Design the strip on which an 89 kg electrical box seats against a painted busway housing. One lies along each side of a recess in the box's back, and 1,000 are needed a year.

The recess is 660 mm long, with 1.5 mm corner radii at its ends. The strip has a lane 26.5 mm wide, between the recess's open side and the ends of some steel parts. The housing, 400 mm wide, crosses it and must bear 12 mm below the recess's sheet, level with separate steel pads that do the earthing.

Three 6.3 mm tapping screws come through the 1.5 mm sheet from inside, at the middle and 275 mm either side, 12.5 mm from the open side. They are 13 mm long. If the pads sit low, one strip may take 6 kN of clamping force. It must not scrape the paint. Dry, indoors.

A strip that bears on paint and takes tapping screws suits glass-polyester laminate: it is softer than steel, it does not rust, and it needs no nuts. GPO-3 comes in 12 mm thickness, which is the height asked for, so the faces need no work.

I saw it to 654 x 25 mm. That leaves 3 mm at each end, clear of the corner radii, and 1.5 mm across the lane. Three 5.5 mm pilot holes are drilled through in a jig, on the centre line, with almost 10 mm of laminate on each side to resist splitting. The outer screws enter 11.5 mm and, at their nominal length, stop 0.5 mm short of the strip's lower face. For the middle one, the only one under the housing, that is too little: a 13 mm tapping screw may be 0.8 mm longer, and would then stand out 0.3 mm and cut the paint. So I put an M6 washer, 1.6 mm thick, under its head. It then enters 9.9 mm, and even the longest screw stops 1.3 mm short.

At 6 kN over 400 x 25 mm the pressure is 0.6 MPa, which the laminate hardly notices.

CAD program (build123d, mm):

```python
"""Seat rail."""

from build123d import *

SADDLE_L = 660
PILOT = 5.5
RAIL_L, RAIL_W, RAIL_T, RAIL_SCREWS = SADDLE_L - 6, 25, 12, (-275, 0, 275)
DOWN = (Align.CENTER, Align.CENTER, Align.MAX)
CUT = Mode.SUBTRACT


def drill(d, points, top, depth):
    with Locations(*[(x, y, top) for x, y in points]):
        Cylinder(d / 2, depth, align=DOWN, mode=CUT)


with BuildPart() as rail:
    Box(RAIL_L, RAIL_W, RAIL_T, align=DOWN)
    drill(PILOT, [(x, 0) for x in RAIL_SCREWS], 0, RAIL_T)  # the middle screw takes an M6 washer, which keeps its tip off the housing

result = rail.part
```
